- Two legs at one end of a robot that stands on water and jumps from it.
- Datum: the body's fold line. The body half rises from it at 21°, is 4 mm wide and ends 10 mm out. The legs are glued on its top face, 0.049 above its mid-plane, over the last 0.7 mm, with 0.03 mm of glue beneath.
- The fold line must stand at least 3.5 mm above the soles.
- Room: 42.5 mm out from the fold line, 12.5 mm to each side, 10 mm high.
- In the jump the half swings down and drives until it has turned 38°. The pair presses the water with up to 2.9 mN, and water bears 0.144 mN per mm of wetted leg.
- Proof load: 5.75 mN up on each foot.
- 10 pairs a year; fresh water.

At 2.9 mN the pair must wet 2.9 / 0.144 = 20 mm, or 10 mm a foot, and keep doing so as it rolls.

Each foot is therefore an arc of 9 mm radius and 72°, 11.3 mm long, and the end of the shin wets as well. The toe rises at 48°, so the foot does not stand on its tip within the 38° of drive. The shins are 18 mm long, slope down at 24° and splay by 18°. This puts the fold line 4.0 mm above the soles and the toes 36 mm out.

Both legs are one 0.2 mm wire of 301 spring steel, bent from toe to toe. The V at its middle gives the glue two lengths to grip and fixes both legs at once. The proof load acts about 21 mm from the glue: 0.00575 × 21 / 0.000785 = 154 MPa.

A water-repellent coat covers all but the root, which is masked for the glue.

The model, in build123d:

```python
"""Leg pair."""

from math import cos, radians, sin, tan
from build123d import *

GLASS = 0.025
ADHESIVE = 0.0125  # acrylic sheet, tacked to the glass and cut with it, so that the fold gaps stay free of glue
FILM = 0.023
TILT = 21  # each half above level, cocked
WIRE = 0.2
APEX = 9
APEX_R = 0.4
ROOT_SPLAY = 22
KNEE = 11.2
KNEE_R = 0.5
LEG_SPLAY = 18
LEG_SLOPE = 24
SHIN = 18
FOOT_R = 9
FOOT_RISE = 48
TOE = 0.5
TOE_CHAMFER = 0.04
BOND_LINE = 0.03  # under the leg wire
PLATE = GLASS + ADHESIVE
PLATE_Z = FILM / 2
SKIN = PLATE_Z + PLATE
HALVES = [Rot(0, 0, turn) * Rot(TILT, 0, 0) for turn in (0, 180)]


def heading(splay, slope):
    return Vector(sin(radians(splay)) * cos(radians(slope)), cos(radians(splay)) * cos(radians(slope)), sin(radians(slope)))


def leg_corners():
    """Where the straights of a leg pair meet, from toe to toe; the origin is the centre hinge."""
    point = APEX + APEX_R - APEX_R / sin(radians(ROOT_SPLAY))
    lift = SKIN + BOND_LINE + WIRE / 2
    apex = (HALVES[0] * Pos(0, point, lift)).position
    knee = (HALVES[0] * Pos((KNEE - point) * tan(radians(ROOT_SPLAY)), KNEE, lift)).position
    reach = FOOT_R * tan(radians(LEG_SLOPE + FOOT_RISE) / 2)
    heel = knee + heading(LEG_SPLAY, -LEG_SLOPE) * (SHIN + reach)
    toe = heel + heading(LEG_SPLAY, FOOT_RISE) * (reach + TOE)
    return [Vector(-p.X, p.Y, p.Z) for p in (toe, heel, knee)] + [apex, knee, heel, toe]


LEG_CORNERS = leg_corners()
LEG_RADII = (FOOT_R, KNEE_R, APEX_R, KNEE_R, FOOT_R)

with BuildPart() as legs:
    with BuildLine() as path:
        start = LEG_CORNERS[0]
        for before, corner, after, radius in zip(LEG_CORNERS, LEG_CORNERS[1:], LEG_CORNERS[2:], LEG_RADII):
            way_in, way_out = (corner - before).normalized(), (after - corner).normalized()
            reach = radius * tan(radians(way_in.get_angle(way_out)) / 2)
            Line(start, corner - way_in * reach)
            start = corner + way_out * reach
            TangentArc(corner - way_in * reach, start, tangent=way_in)
        Line(start, LEG_CORNERS[-1])
    with BuildSketch(Plane(LEG_CORNERS[0], z_dir=LEG_CORNERS[1] - LEG_CORNERS[0])):
        Circle(WIRE / 2)
    sweep(path=path.wire())
    chamfer(legs.faces().filter_by(GeomType.PLANE).edges(), TOE_CHAMFER)

result = legs.part
```
